- Hollow spindle: takes 45 L/min at 138 bar from a face seal at its tail to a spinning cutter head on its nose.
- Datum: tail z = 0.
- Carbide seal ring, 8 × 16 × 4 mm, let into the tail and standing 1 mm proud.
- 28 mm lip seal from z = 11 to 18.
- Two bearings, 25 mm bore, 15 mm wide, from z = 21, with a 26 mm spacer between. A 25 mm sleeve follows, z = 77 to 89.
- Head: M24 × 1.5 from z = 89 to 98.5, tightened against the sleeve at 40 N m; then a 20 mm bore with an O-ring at z = 112, closed at z = 121. Four 5 mm ways, centred at z = 118, lead the water out of this bore and must stay open.
- Pins of 5 mm, every 120° at z = 6.5, must be able to hold the shaft.
- Thrust 1.7 kN forward; blows of 120 N m; 3000 rpm at work, about 4600 rpm idling. 40 a year.

A lip seal runs on this shaft in dirty water, so it needs a stainless steel that hardens: 420. It is turned from bar and ground on its seats.

Diameters fall from the bearings to the nose, so that bearings, spacer and sleeve go on from the front. The 28 mm seal track ends in a 31 mm collar, whose face at z = 21 pushes the bearings forward under the 1.7 kN. The bearing seat is 25.01 mm for a press fit. Under the sleeve it drops to 24.97 mm, so the sleeve slides.

The thread relief is the weakest section, 21.7 mm outside with a 10 mm way inside. At 120 N m it sees 63 MPa. The way is 10 mm for the front 58 mm and 8 mm behind, where it matches the seal ring. That ring sits in a 15.96 mm pocket, 3 mm deep.

A 19.97 mm nose, 15 mm long, centres the head and meets its O-ring. Three blind holes, 5 mm deep, take the holding pins behind the lip seal's track. The collar lets the seal pass only over the tail, so its lip must cross them as the shaft goes in, and a sharp mouth could cut it. Each mouth therefore has a 0.5 mm radius, polished after the track is ground. This widens the mouth to 6 mm; stretched straight across it, the lip sinks 0.3 mm, so it meets the radius and no edge. The rounding ends at z = 9.5, 1.5 mm short of the seal's place.

The model, in CadQuery:

```python
"""Output shaft, with its tail at z = 0. Names in _X and _END are stations along the whole machine, where the tail lies at 416."""

import math
import cadquery as cq

LEAD, RING_EDGE = 0.5, 0.3  # chamfers: the lead-in of bores and shaft ends, and the edges of rings
RELIEF_D, RELIEF_W = 21.7, 3
GLAND_D = 19.97
WAY_D, NOSE_WAY_D, NOSE_WAY_L = 8, 10, 58  # through seal ring and shaft; wider in the shaft's front half
SEAT_RING = (WAY_D, 16, 4)
RING_SINK, RING_PRESS = 3, 0.04  # the seal ring is shrunk in with retaining compound
FACE_X = 415  # where the seal ring runs on the fixed ring of the face seal
WATER_SEAL = (28, 40, 7)
BEARING = (25, 52, 15)
BEARING_X = 437
BEARING_GAP = 26
BEARING_END = BEARING_X + 2 * BEARING[2] + BEARING_GAP
FIN_ANGLES = (0, 120, 240)
VENT_TURN = 90
SHAFT_X, SHAFT_END, COLLAR_D, COLLAR_L = FACE_X + SEAT_RING[2] - RING_SINK, 531.5, 31, 2.5
TOMMY_X, TOMMY_D, TOMMY_DEPTH = 422.5, 5, 5  # pins through slots in the housing hold the shaft while the head is screwed on
TOMMY_EDGE = 0.5  # radius of the pin holes' mouths, polished after grinding: the water seal's lip crosses them
BEARING_SEAT_D = 25.01
SLEEVE_SEAT_D = 24.97  # the seal sleeve slides on, ahead of the bearings
NOSE_THREAD = 24
NOSE_THREAD_X = (504, 516.5)


def drill_point(d, tip):
    """The length of a drill's point; tip: its angle."""
    return d / 2 * math.tan(math.radians(90 - tip / 2))


SHAFT_L, SHAFT_SHOULDER, SHAFT_STEP = SHAFT_END - SHAFT_X, BEARING_X - SHAFT_X, BEARING_END - LEAD - SHAFT_X
THREAD_FROM, THREAD_TO = (x - SHAFT_X for x in NOSE_THREAD_X)
SEAT_RING_D = SEAT_RING[1] - RING_PRESS
TOMMY_R = WATER_SEAL[0] / 2 + 1  # 1 mm outside the track, so that the drill leaves a clean edge to round


def shaft_rear():
    """From the tail to the collar."""
    track, collar = WATER_SEAL[0] / 2, SHAFT_SHOULDER - COLLAR_L
    return [(track - 1, 0), (track, 2.5), (track, collar), (COLLAR_D / 2, collar)]


def shaft_front():
    """From the collar to the nose's end, with the thread's relief groove."""
    seat, sleeve, crest, nose = BEARING_SEAT_D / 2, SLEEVE_SEAT_D / 2, NOSE_THREAD / 2, GLAND_D / 2
    relief = THREAD_FROM - RELIEF_W
    return [
        (COLLAR_D / 2, SHAFT_SHOULDER), (seat, SHAFT_SHOULDER),
        (seat, SHAFT_STEP), (sleeve, SHAFT_STEP), (sleeve, relief - LEAD),
        (crest, relief), (RELIEF_D / 2, relief), (RELIEF_D / 2, THREAD_FROM), (crest, THREAD_FROM),
        (crest, THREAD_TO - 1.2), (crest - 1.2, THREAD_TO),
        (nose, THREAD_TO), (nose, SHAFT_L - 1.5), (nose - 1, SHAFT_L),
    ]


def nose_way():
    """The wider way, from the nose's end down to where the drill's point meets the narrow one."""
    floor = SHAFT_L - NOSE_WAY_L
    return [(NOSE_WAY_D / 2, SHAFT_L), (NOSE_WAY_D / 2, floor), (WAY_D / 2, floor - drill_point(NOSE_WAY_D - WAY_D, 140))]


def seat_ring_pocket():
    return [(WAY_D / 2, RING_SINK), (SEAT_RING_D / 2, RING_SINK), (SEAT_RING_D / 2, RING_EDGE), (SEAT_RING_D / 2 + RING_EDGE, 0)]


shaft = (
    cq.Workplane("XZ")
    .polyline([*seat_ring_pocket(), *shaft_rear(), *shaft_front(), *nose_way()])
    .close()
    .revolve(360, (0, 0), (0, 1))
)

tommy_floor = TOMMY_R - TOMMY_DEPTH - 1
tommy_hole = (
    cq.Workplane("XZ", origin=(0, 0, TOMMY_X - SHAFT_X))
    .polyline([
        (TOMMY_R, 0), (TOMMY_R, TOMMY_D / 2), (tommy_floor, TOMMY_D / 2),
        (tommy_floor - drill_point(TOMMY_D, 118), 0),
    ])
    .close()
    .revolve(360, (0, 0), (1, 0))
)
for angle in FIN_ANGLES:
    shaft = shaft.cut(tommy_hole.rotate((0, 0, 0), (0, 0, 1), angle + VENT_TURN))

shaft = shaft.edges("%BSPLINE").fillet(TOMMY_EDGE)  # the mouths are the only edges that are neither circles nor lines

result = shaft
```
